We need a lid over the rear electronics bay of a small foam drone, 3,000 a year. A technician lifts it off by hand to change a speed controller; the front hatch comes off first.

Datum: y aft from the nose, z up from the tail boom's axis. The lid continues the fuselage skin, a superellipse with these half widths, bottoms, tops and exponents: y 300: 73, -64, 74, 3.8; y 370: 68, -59, 70, 3.7; y 440: 57, -48, 60, 3.5.

It rests on a flat foam sill at z 44. The opening takes the full width from y 310 to 399, then a tail of half width 37 narrowing to 33 at y 431. The front hatch's outline reaches into it with a tail of half width 35 at y 310, narrowing to 25 at y 353; that hatch's own edges stand 0.4 mm inside this outline. Keep the bay clear to 49 mm either side of the centre, or to the skin's section with its half width, bottom and top each drawn in by 11 mm, where that is narrower. Suction in flight is about 5 N.

The lid has to match a curved skin, weigh little and come off without tools. Bead-moulded foam does this in one shot, parted at the sill.

The outside is the fuselage skin itself. The roof is 11 mm thick. At the sides the inner face stands at 49 mm along the sill as far as about y 387, then follows the skin in, to about 47 mm at y 399. That leaves solid foam out to the skin, about 20 mm wide at y 330.

That foam holds four 6 x 3 mm magnets, in pockets 6.1 mm wide and 3 mm deep in the underside, at x ±59, y 330 and x ±55, y 384. Partners in the sill hold them. The 5 N of suction is little more than 1 N for each pair, so no catch is needed.

The side and rear edges of the tail, and the edges beside it, stand 0.4 mm inside the opening, so the lid drops in without rubbing. The front edge and its notch follow the front hatch's outline exactly; there the 0.4 mm gap comes from that hatch's own edges. Once that hatch is off, a finger gets under the notch's edge and lifts the lid.

The part in FreeCAD (millimetres):

```python
"""Rear hatch."""

import math
import FreeCAD as App
import Part
from FreeCAD import Vector

SIDES = (1, -1)  # left, right
BELLY = 64  # the boom's axis above the floor
POD = [(-2, 48, -36, 21, 5.2), (8, 50, -40, 25.5, 5.1), (34, 54.5, -49, 36.5, 4.5), (61, 59, -55, 45, 4.1), (96, 64, -60, 53.5, 4),
       (160, 70, -63, 65, 3.8), (230, 73, -BELLY, 72, 3.8), (300, 73, -BELLY, 74, 3.8), (370, 68, -59, 70, 3.7), (440, 57, -48, 60, 3.5),
       (500, 44, -36, 48, 3.2), (545, 30, -24, 31, 2.7), (572, 20, -17, 19, 2.2), (586, 14, -14, 14, 2)]
POD_WALL, BAY_HALF, BAY_Y = 11, 49, (24, 503)
SEAM = 0.4
SILL = [(96, 30), (185, 30), (215, 44), (440, 44)]  # y, z of the hatches' lower edge
MAIN_HATCH = [(90, 96), (90, 310), (35, 310), (25, 353)]  # half outlines
REAR_HATCH = [(90, 290), (90, 399), (37, 399), (33, 431)]
MAGNET_D, MAGNET_T = 6, 3
MAGNETS_REAR = [(59, 330, SILL[-1][1]), (55, 384, SILL[-1][1])]


def side_plane(x):
    """Sketches on it are in y and z, and extrude toward +x."""
    return App.Placement(Vector(x, 0, 0), App.Rotation(Vector(1, 1, 1), 120))


def whole(half):
    """An outline from its half at +x."""
    return [*half, *((-x, y) for x, y in reversed(half))]


def rounded(points, radius):
    """A closed wire through the points, with round corners."""
    arcs = []
    for i, p in enumerate(points):
        u = (points[i - 1] - p).normalize()
        v = (points[(i + 1) % len(points)] - p).normalize()
        half_angle = u.getAngle(v) / 2
        reach = radius / math.tan(half_angle)
        middle = p + (u + v).normalize() * (radius / math.sin(half_angle) - radius)
        arcs.append((p + u * reach, middle, p + v * reach))
    edges = []
    for i, (start, middle, end) in enumerate(arcs):
        edges.append(Part.Arc(start, middle, end).toShape())
        edges.append(Part.LineSegment(end, arcs[(i + 1) % len(arcs)][0]).toShape())
    return Part.Wire(edges)


def prism(plane, outline, depth, radius=0.0, gap=0.0):
    """An outline with round corners, grown by the gap and extruded."""
    points = [Vector(x, y, 0) for x, y in outline]
    face = Part.Face(rounded(points, radius) if radius else Part.makePolygon(points + points[:1]))
    if gap:
        face = face.makeOffset2D(gap).Faces[0]
    return face.extrude(Vector(0, 0, depth)).transformed(plane.toMatrix())


def running(steps):
    """The running total of the steps, from 0."""
    run = [0]
    for step in steps:
        run.append(run[-1] + step)
    return run


def step_at(run, s):
    """The index of the step that holds s in a running total."""
    return max(i for i, r in enumerate(run) if r <= s)


def evened(rows, count):
    """Rows at even steps along curves that pass through the given ones without overshooting."""
    steps = [math.hypot(b[0] - a[0], max(abs(v - u) for u, v in zip(a[1:4], b[1:4]))) for a, b in zip(rows, rows[1:])]
    rates = [[(v - u) / h for u, v in zip(a, b)] for a, b, h in zip(rows, rows[1:], steps)]
    slopes = [rates[0], *([2 * p * q / (p + q) if p * q > 0 else 0 for p, q in zip(a, b)] for a, b in zip(rates, rates[1:])), rates[-1]]
    run, out = running(steps), []
    for i in range(count):
        s = run[-1] * i / (count - 1)
        k = min(step_at(run, s), len(steps) - 1)
        t, h = (s - run[k]) / steps[k], steps[k]
        out.append([(1 + 2 * t) * (1 - t) ** 2 * a + t * (1 - t) ** 2 * h * p + t * t * (3 - 2 * t) * b + t * t * (t - 1) * h * q
                    for a, b, p, q in zip(rows[k], rows[k + 1], slopes[k], slopes[k + 1])])
    return out


def spline(points, start, end):
    """A cubic curve through the points at parameters 0, 1, 2..., with the given derivatives at its ends."""
    last = len(points) - 1
    poles = [points[0], points[0] + start * (1 / 3), *points[1:-1], points[-1] - end * (1 / 3), points[-1]]
    ratios = [0.0]
    for j in range(2, last + 1):
        before = 1 / 4 if j == 2 else 1 / 6
        after = 1 / 4 if j == last else 1 / 6
        pivot = 1 - before - after - before * ratios[-1]
        poles[j] = (poles[j] - poles[j - 1] * before) * (1 / pivot)
        ratios.append(after / pivot)
    for j in range(last, 1, -1):
        poles[j] = poles[j] - poles[j + 1] * ratios[j - 1]
    curve = Part.BSplineCurve()
    curve.buildFromPolesMultsKnots(poles, [4] + [1] * (last - 1) + [4], [float(k) for k in range(last + 1)], False, 3)
    return curve


def pod_section(y, half, low, high, full):
    """A superellipse across the fuselage."""
    mid, edges, spans = (low + high) / 2, [], 14
    for rise in (high - mid, low - mid):
        turns = [k * math.pi / 400 for k in range(401)]
        fine = [Vector(half * math.copysign(abs(math.cos(t)) ** (2 / full), math.cos(t)), y,
                       mid + rise * (math.sin(t) ** (2 / full) if 0 < k < 400 else 0)) for k, t in enumerate(turns)]
        run = running([(b - a).Length for a, b in zip(fine, fine[1:])])
        points = [fine[0]]
        for k in range(1, spans):
            s = run[-1] * k / spans
            i = step_at(run, s)
            points.append(fine[i] + (fine[i + 1] - fine[i]) * ((s - run[i]) / (run[i + 1] - run[i])))
        points.append(fine[-1])
        ways = [Vector(0, 0, math.copysign(run[-1] / spans, rise) * way) for way in SIDES]
        edges.append(spline(points, *ways).toShape())
    return Part.Wire(edges)


def pod(wall=0.0):
    """The fuselage's skin, or what lies that far inside it."""
    rows = [(y, half - wall, low + wall, high - wall, full) for y, half, low, high, full in POD if not wall or 5 < y < 560]
    return Part.makeLoft([pod_section(*row) for row in evened(rows, 26 if wall else 40)], True, False, False, 8)


def pod_room():
    bay = [(BAY_Y[0], -22), (70, -56), (BAY_Y[1], -56), (BAY_Y[1], 100), (BAY_Y[0], 100)]
    return pod(POD_WALL).common(prism(side_plane(-BAY_HALF), bay, 2 * BAY_HALF))


def hatch_space(outline, gap=0.0):
    """All above the sill within a hatch's outline, grown by the gap."""
    space = prism(App.Placement(), whole(outline), 100, 5, gap)
    above = [(60, SILL[0][1]), *SILL[1:], (SILL[-1][0], 110), (60, 110)]
    return space.common(prism(side_plane(-100), above, 200))


def hatch(outline, magnets):
    lid = pod().common(hatch_space(outline, -SEAM)).cut(pod_room())
    for x, y, z in magnets:
        for side in SIDES:
            lid = lid.cut(Part.makeCylinder(MAGNET_D / 2 + 0.05, 2 * MAGNET_T, Vector(side * x, y, z - MAGNET_T)))
    return lid


lid = hatch(REAR_HATCH, MAGNETS_REAR).cut(hatch_space(MAIN_HATCH))

result = lid.removeSplitter()
Part.show(result)
```
